A robot's face is a dark screen behind a clear visor. It needs a bright frame that makes the face read from across a desk and hides the visor's glued edge.

The datum is the head's centre. The visor is part of a sphere with an outer radius of 75.4 mm. Seen from the front its outline is a rounded oval, 126 mm wide and 68 high, centred 3 mm above the datum and slightly fuller below. It lies in a rebate in the white head shell (75 mm radius) with 0.25 mm of gap all round. Behind the visor the shell's opening is 3 mm smaller on every side, and the view through it must stay free.

The frame carries no load, but fingers wipe over it daily, and it can only be fixed to the visor. 5,000 a year.

The frame only has to look bright and stay smooth, so metal would be wasted. ABS is moulded to the curve and chrome plated; it takes plating well.

Its inner edge follows the shell's opening, 3 mm inside the visor's outline, so with the visor in the middle of its rebate it covers the whole glued edge and none of the view. Its outer edge goes 0.8 mm past the visor. That bridges the 0.25 mm gap and laps the shell by 0.55 while the visor sits in the middle of its rebate. Pushed to one side, the visor leaves 0.5 mm at the other. An edge only 0.4 mm past the visor would show 0.1 of that as a dark line; at 0.8 it still laps the shell by 0.3. The inner edge has no such room: with the visor 0.25 mm off, it bares that much of the glued edge at one side and covers as much of the view at the other. So the visor is also centred with 0.25 mm shims in the gap while its glue sets; they come out before the frame goes on.

The underside is a sphere of 75.48 mm radius, which leaves 0.08 mm for glue on the visor and clears the shell by about half a millimetre. The frame is 1.3 mm thick, and both edges of its front face are rounded to 0.6 mm, so a cloth slides over them and the plating doesn't build up there. The outer edge of the underside stands free of the shell. Left sharp, it would be about 32° at the left and right: plating would build up on it, and it could catch a cloth or cut a finger. So it is rounded to 0.3 mm. The rounding lies wholly outside the visor's edge and runs out into the frame's outer wall, so it takes nothing from the glued face or, seen from the front, from the lap.

The model, in FreeCAD:

```python
"""Visor rim."""

import math
import FreeCAD as App
import Part
from FreeCAD import Vector

GLUE = 0.08  # film between visor and rim
HEAD_R = 75
VISOR_HALF, VISOR_Z, VISOR_FULL, VISOR_RIM = (63, 34), 3, (2.7, 3.1), 3
VISOR_SUNK, VISOR_T, RIM_T, RIM_BEAD = 1, 1.4, 1.3, 0.6
RIM_PAST, RIM_HEM = 0.8, 0.3  # reach past the visor, and radius of the underside's outer edge


def polar(r, angle):
    return r * math.cos(math.radians(angle)), r * math.sin(math.radians(angle))


def ball(r):
    """A ball about the head's centre, with its poles at the ears and its seam under the chin."""
    return Part.makeSphere(r).rotated(Vector(0, 0, 0), Vector(0, 1, 0), 90)


def visor_outline(grow=0):
    """The visor's outline, larger by 'grow' all round and fuller below than above."""
    power = lambda v, n: math.copysign(abs(v) ** (2 / n), v)
    turns = [polar(1, a + q) for q in (0, 180) for a in (0, 10, 28, 48, 70, 90, 110, 132, 152, 170)]
    spots = [((VISOR_HALF[0] + grow) * power(c, VISOR_FULL[s < 0]), VISOR_Z + (VISOR_HALF[1] + grow) * power(s, VISOR_FULL[s < 0])) for c, s in turns]
    curve = Part.BSplineCurve()
    curve.interpolate(Points=[Vector(x, 0, z) for x, z in spots], PeriodicFlag=True)
    loop = curve.toShape()
    a, b = [loop.getParameterByLength(t * loop.Length) for t in (0.3, 0.7)]
    stops = [curve.FirstParameter, a, b, curve.LastParameter]
    return Part.Face(Part.Wire([curve.toShape(u, v) for u, v in zip(stops, stops[1:])]))


def visor_prism(grow=0):
    """The visor's outline drawn forward from 20 mm in front of the head's centre."""
    return visor_outline(grow).translated(Vector(0, -20, 0)).extrude(Vector(0, -HEAD_R, 0))


def spheres(shape):
    """The shape's spherical faces, from the underside out."""
    return sorted([f for f in shape.Faces if isinstance(f.Surface, Part.Sphere)], key=lambda f: f.Surface.Radius)


under = HEAD_R - VISOR_SUNK + VISOR_T + GLUE
part = visor_prism(RIM_PAST).common(ball(under + RIM_T))
part = part.cut([ball(under), visor_prism(-VISOR_RIM)])
part = part.makeFillet(RIM_BEAD, spheres(part)[-1].Edges)
part = part.makeFillet(RIM_HEM, spheres(part)[0].OuterWire.Edges)  # stands free where fingers wipe

result = part
Part.show(result)
```
